The backrest frame of a reclining barber chair needs a cross member. It joins the two sides and takes the push of a gas spring. Datum: middle of the backrest's width, 18 mm above its lower edge, on the rear face of its board; "up" is along the back.

- Each side has a steel angle whose flat foot faces rearward, 8 mm behind the datum. The foot spans 166 to 246 mm from the middle and 50 to 200 mm up. Its outer 12 mm are the bend, which curves forward into the angle's other leg.
- A 10 mm steel lug for the gas spring hangs from the member, 68 mm to one side of the middle. With a client pushing back, it twists the member with 355 Nm.
- A steel plate of 45.6 x 20.6 x 5 mm is welded into each end of the member, 3 mm deep, to keep it square under the twist. A 6 mm hole in the plate drains the plating bath.
- When lowered, the headrest's stem must come to rest on the member, 125 mm up. The stem is 25 mm wide and lies 6 to 16 mm behind the datum.
- Hidden, but in damp air.
- 1,200 are needed a year.

Twist is the main load, and a closed section carries it far better than a plate or channel of the same weight. I take stock rectangular tube in S355, 50 x 25 x 2 mm, sawn to 469 mm, welded to its neighbours and zinc plated.

Even if all 355 Nm went to one end, the shear would be 355,000 / (2 x 48 x 23 x 2) = 80 MPa. That holds only while the section stays square, and the feet grip just one of its four sides, so the plates in the ends must not be left out. The wide side lies flat on the feet of the two angles, which gives long welds and keeps the member only 25 mm deep behind the back. The ends stop 12 mm short of the feet's outer edges, where the angles' bends begin. The bend falls away by only 0.4 mm in the first 3 mm, so there is still room for a weld across each end.

The tube's middle is 100 mm up, so its top side is at 125 mm, where the stem has to stop. The tube begins 8 mm behind the datum and its corner is rounded to 4 mm, so its flat catches 4 of the stem's 10 mm, enough for the headrest's weight. It needs no holes.

CAD program (FreeCAD, mm):

```python
"""Back tube, about its own middle, 100 mm up and 20.5 mm behind the datum; x runs across the back, y up it and z forward."""

import FreeCAD as App
import Part
from FreeCAD import Vector

TUBE_W = 50
TUBE_H = 25
TUBE_WALL = 2
GAP = 1.5
HINGE_WASHER = (20, 10.5, 2)
RAIL_OUT = 243
LINKAGE_IN = RAIL_OUT + GAP + HINGE_WASHER[2]
ANGLE_T = 6

BACK_TUBE_HALF = LINKAGE_IN - 2 * ANGLE_T


def rounded_bar(width, height, radius):
    bar = Part.makeBox(
        2 * BACK_TUBE_HALF, width, height, Vector(-BACK_TUBE_HALF, -width / 2, -height / 2)
    )
    long_edges = [e for e in bar.Edges if e.BoundBox.XLength > BACK_TUBE_HALF]
    return bar.makeFillet(radius, long_edges)


outer = rounded_bar(TUBE_W, TUBE_H, 2 * TUBE_WALL)
inner = rounded_bar(TUBE_W - 2 * TUBE_WALL, TUBE_H - 2 * TUBE_WALL, TUBE_WALL)

result = outer.cut(inner)
Part.show(result)
```
